Where a servo's flat lead leaves its case, a grommet has to protect the cores from the metal edge and relieve the solder joints inside, in a vibrating, dusty vehicle. The lead is three 1.3 mm cores side by side; around its axis the end wall, 1.1 mm thick, has a notch 6.0 mm wide reaching 1.5 mm above the axis, and the bottom cover closes it 1.5 mm below. Behind the wall there is a pocket 7.8 mm wide and 2.2 mm deep. The grommet slides into the notch from below with the lead already through it, and 50,000 are needed a year.

The lead must be gripped without cutting its insulation, so the part is moulded in NBR rubber. Its slot is 3.7 x 1.1 mm for a lead of 3.9 x 1.3 mm, and this 0.2 mm squeeze takes pulls before they reach the solder.

A 6.0 x 3.0 mm neck fills the notch through the 1.1 mm wall. Flanges 1.0 mm thick stand on both faces and lap the sides by 0.8 mm, so the grommet slides up like a panel in a groove and cannot be drawn in or out. The inner flange also laps the top edge. It is 7.6 mm wide, which leaves 0.1 mm a side in the pocket.

Outside, a tapered nose 1.2 mm long supports the lead beyond the flange, so that it bends on rubber and not at the wall.

The part in FreeCAD (millimetres):

```python
"""Grommet. Its origin is on the lead's axis in the sleeve's outer face."""

import math

import FreeCAD as App
import Part
from FreeCAD import Vector

sleeve_wall = 1.1
grommet_w = 6.0
grommet_h = 3.0
flange_t, flange_lap, grommet_nose_l = 1.0, 0.8, 1.2
lead_grip = 0.2  # the slot is so much under the lead, which relieves the solder joints
lead_d = 1.3
grommet_slot = (3 * lead_d - lead_grip, lead_d - lead_grip)


def rounded_rectangle(x, w, h, r):
    """Wire across the lead's axis at x, w along y and h along z."""
    y, z = w / 2 - r, h / 2 - r
    arcs = []
    for cy, cz, start in ((y, z, 0), (-y, z, 90), (-y, -z, 180), (y, -z, 270)):
        angles = [math.radians(start + a) for a in (0, 45, 90)]
        points = [Vector(x, cy + r * math.cos(a), cz + r * math.sin(a)) for a in angles]
        arcs.append(Part.Arc(*points).toShape())
    edges = []
    for arc, following in zip(arcs, arcs[1:] + arcs[:1]):
        edges += [arc, Part.makeLine(arc.Vertexes[-1].Point, following.Vertexes[0].Point)]
    return Part.Wire(edges)


grommet = Part.makeBox(sleeve_wall, grommet_w, grommet_h, Vector(0, -grommet_w / 2, -grommet_h / 2))

flange_w = grommet_w + 2 * flange_lap
for x, top_lap in ((-flange_t, 0), (sleeve_wall, flange_lap)):  # the outer flange laps at the sides only
    flange = Part.makeBox(flange_t, flange_w, grommet_h + top_lap, Vector(x, -flange_w / 2, -grommet_h / 2))
    grommet = grommet.fuse(flange)

inset = grommet_nose_l * math.tan(math.radians(8))
nose = Part.makeLoft(
    [
        rounded_rectangle(-flange_t, grommet_w, grommet_h, 0.8),
        rounded_rectangle(-flange_t - grommet_nose_l, grommet_w - 2 * inset, grommet_h - 2 * inset, 0.8 - inset),
    ],
    True,
    True,
)
grommet = grommet.fuse(nose).removeSplitter()

slot_w, slot_h = grommet_slot
r = slot_h / 2
y = slot_w / 2 - r
x = -grommet_w
slot = Part.Wire([
    Part.makeLine(Vector(x, -y, -r), Vector(x, y, -r)),
    Part.Arc(Vector(x, y, -r), Vector(x, y + r, 0), Vector(x, y, r)).toShape(),
    Part.makeLine(Vector(x, y, r), Vector(x, -y, r)),
    Part.Arc(Vector(x, -y, r), Vector(x, -y - r, 0), Vector(x, -y, -r)).toShape(),
])
grommet = grommet.cut(Part.Face(slot).extrude(Vector(2 * grommet_w, 0, 0)))

result = grommet.removeSplitter()
Part.show(result)
```
